- This piece joins a rotary actuator to the bracket that carries a drill feed. The datum is the actuator's axis.
- Actuator: its 285 mm barrel passes through the piece. Its flange is 460 mm across flats, with M20 threads on a 380 mm circle: five at the top and five at the bottom, at 15° steps from 60° to 120°.
- Bracket: two upright cheeks, each 40 mm thick, are welded to the front face. Their inner faces are 145.5 mm from the axis, and they reach 135 mm above and below it.
- Loads: 26.8 kNm of torque and about 45 kNm of bending, both reversing. The piece rolls with the feed, so the bending comes from any side.
- Wet and dirty; 120 a year.

Both neighbours are flat, so a flat ring can join them. It is S355 plate, cut with all its holes in one operation. The cheeks' welds all lie on its front and will dish it, so it is cut from 35 mm plate, and its back is milled flat after welding, down to 30 mm.

The bore is 288 mm and clears the barrel by 1.5 mm all round. It also stops 1.5 mm inside the cheeks' inner faces, so each cheek stands on solid plate.

The cheeks set the outside. Their far corners lie 229 mm from the axis, and a 480 mm disc leaves about 10 mm beyond them for the weld. Inside the cheeks that room is missing: at mid-height the plate ends 1.5 mm from the cheek, and the barrel is 3 mm away. A fillet there would foul the barrel, so the middle 100 mm of each cheek's inner face stays unwelded, and the fillets above and below it have legs of 10 mm at most. This leaves weld on 520 of the 620 mm round each cheek, and the gap lies at mid-height, where bending up or down pulls least.

Ten 22 mm holes match the actuator's two groups of threads. The full torque puts 26.8 / (10 × 0.19) = 14 kN across each bolt. The two groups lie on average 354 mm apart, so bending up or down adds 45 / 0.354 / 5 = 25 kN of tension to each. Under sideways bending the ring tips about one cheek, 165 mm from the axis. The bolts lie 70 to 260 mm from that line, the squares of their distances add up to 0.32 m², and the farthest two take 45 × 0.26 / 0.32 = 37 kN each. This tension is small for an M20.

The 14 kN is not, because the holes leave 1 mm round each bolt and friction must hold the reversing torque. At a friction of 0.15 that takes 14 / 0.15 = 93 kN of clamping per bolt. The bolts are therefore class 10.9, tightened to 150 kN, and hold 10 × 150 × 0.15 × 0.19 = 43 kNm, 1.6 times the torque, provided that the ring's back and the flange are clean and unpainted. So the back is masked when the bracket is painted, the actuator's supplier is asked to leave the flange's face bare, and both are wiped free of oil before bolting.

The model shows the ring at its finished 30 mm. The milling of the back, the limits on the cheeks' welds, the bolts' tightening and the unpainted faces have no shape of their own, and stand in the program as notes.

CAD program (build123d, mm):

```python
"""Bracket ring."""

from collections import namedtuple
from math import cos, radians, sin
from build123d import *

PLATE = 30  # finished: cut from 35, and the back milled flat after the cheeks are welded on
Thread = namedtuple("Thread", "pitch clear flats head nut")
M = {3: Thread(0.5, 3.4, 5.5, 2, 2.4), 8: Thread(1.25, 9, 13, 5.3, 6.8), 10: Thread(1.5, 11, 16, 6.4, 8.4),
     12: Thread(1.75, 13.5, 18, 7.5, 10.8), 16: Thread(2, 17.5, 24, 10, 14.8), 20: Thread(2.5, 22, 30, 12.5, 18),
     24: Thread(3, 25, 36, 15, 21.5)}
ROLLOVER_D = 285
ROLLOVER_FLATS = 460
HOUSING_BOLT_R = 190


def polar(r, degrees, centre=(0, 0)):
    return centre[0] + r * cos(radians(degrees)), centre[1] + r * sin(radians(degrees))


def holes(d, spots=((0, 0),)):
    with Locations(*spots):
        Circle(d / 2, mode=Mode.SUBTRACT)


HOUSING_BOLTS = [polar(HOUSING_BOLT_R, side * angle) for side in (-1, 1) for angle in range(60, 121, 15)]

# Welds: none on the middle 100 mm of each cheek's inner face, where the barrel passes; above and below it, legs of 10 mm at most
# Bolts: class 10.9, tightened to 150 kN; the back and the actuator's flange stay unpainted, as their friction holds the torque

with BuildPart() as part:
    with BuildSketch(Plane.XZ):
        Circle(ROLLOVER_FLATS / 2 + 10)
        holes(ROLLOVER_D + 3)
        holes(M[20].clear, HOUSING_BOLTS)
    extrude(amount=-PLATE)

result = part.part
```
